Behind the right half of a wafer scriber's base we need a panel for its electrical sockets. Users push in and pull out the plugs by hand, so it mustn't flap.

x counts from the machine's centreline, z from the base's mid-height, y to the rear from the end face of the right side member.
- Opening: 60 mm high between floor and deck, from the pillar's flank at x 30 to the side cover's outer face at x 201.5.
- Side member: M6 threads in its end face at x 185, z ±15.
- Pillar: its flank runs back to y 30, with an M5 nut at y 15, z 0.
- Two nine-pole D-sub sockets, mounted from inside, at x 65 and 110, z 0. Shell 17.6 × 8 mm, wide side down, screws 25 mm apart (M3).
- Supply socket, thread Ø8, at x 148, z 0.

No circuit exceeds 24 V. Clean, dry room. 40 a year; there is no budget for dies.

One sheet cut by laser and folded once gives the panel and its second fixing in a single piece. It is 2 mm 5052-H32, an alloy that takes the fold at an inside radius of 2 mm, and it is anodised black.

- **Flange:** the side member holds only the outer end. Fixed there alone, the panel would carry its farthest socket 185 − 65 = 120 mm from the screws and give way at every plugging. The flange runs back along the pillar's flank to y 26 and takes one M5 screw at y 15, so both ends are held.
- **D-sub openings:** they follow the shell with 0.9 mm to spare all round, 19.4 × 9.8 mm. The two 3.2 mm holes beside each opening set the socket's position.
- **Supply socket:** a round 8.2 mm hole.
- **Side member:** two 6.6 mm holes for M6.
- **Height:** the panel is 59.5 mm high, which leaves 0.25 mm to the floor and as much to the deck. At the opening's full 60 mm, a sheet cut only 0.1 mm over size would jam on the floor or hold the deck up.

All the openings are cut in the flat, before folding.

The part in CadQuery (millimetres):

```python
"""Socket panel."""

import cadquery as cq

CLEAR = {2: 2.4, 2.5: 2.9, 3: 3.4, 4: 4.5, 5: 5.5, 6: 6.6}
SHEET = 2
COVER_T = 1.5
CELL = 30
PANEL_ROOM = 0.25  # to the floor, and to the deck
SIDE_X = 185
HALF_W = SIDE_X + CELL / 2 + COVER_T
MAGNET_SOCKET_X, PEDAL_X, JACK_X = 65, 110, 148  # rear sockets
SUB_D_SCREWS = 25


def sub_d_shell(grow=0):
    """The outline of a nine-pole D-sub, shell size E."""
    narrow, wide, half_h = 7.4 + grow, 8.8 + grow, 4 + grow
    corners = [(-wide, -half_h), (wide, -half_h), (narrow, half_h), (-narrow, half_h)]
    return cq.Sketch().polygon([*corners, corners[0]]).vertices().fillet(2 + grow)


def rear_panel():
    """A rear panel, with its flange on the pillar"""
    corners = [(HALF_W, 0), (HALF_W, SHEET), (CELL + SHEET, SHEET), (CELL + SHEET, 26), (CELL, 26), (CELL, 0)]
    body = (
        cq.Workplane("XY")
        .polyline(corners)
        .close()
        .extrude(CELL - PANEL_ROOM, both=True)
        .edges(cq.selectors.NearestToPointSelector((CELL + SHEET, SHEET, 0)))
        .fillet(SHEET)
        .edges(cq.selectors.NearestToPointSelector((CELL, 0, 0)))
        .fillet(2 * SHEET)
    )
    panel_holes = (
        cq.Workplane("XZ")
        .pushPoints([(SIDE_X, -CELL / 2), (SIDE_X, CELL / 2)])
        .circle(CLEAR[6] / 2)
        .extrude(-SHEET)
    )
    flange_hole = cq.Workplane("YZ", origin=(CELL, CELL / 2, 0)).circle(CLEAR[5] / 2).extrude(SHEET)
    return body.cut(panel_holes).cut(flange_hole)


panel = rear_panel()
panel = panel.cut(cq.Workplane("XZ", origin=(JACK_X, 0, 0)).circle(8.2 / 2).extrude(-SHEET))
for x in (MAGNET_SOCKET_X, PEDAL_X):
    socket = cq.Workplane("XZ", origin=(x, 0, 0))
    panel = panel.cut(socket.placeSketch(sub_d_shell(0.9)).extrude(-SHEET))
    panel = panel.cut(socket.rarray(SUB_D_SCREWS, 1, 2, 1).circle(3.2 / 2).extrude(-SHEET))

result = panel
```
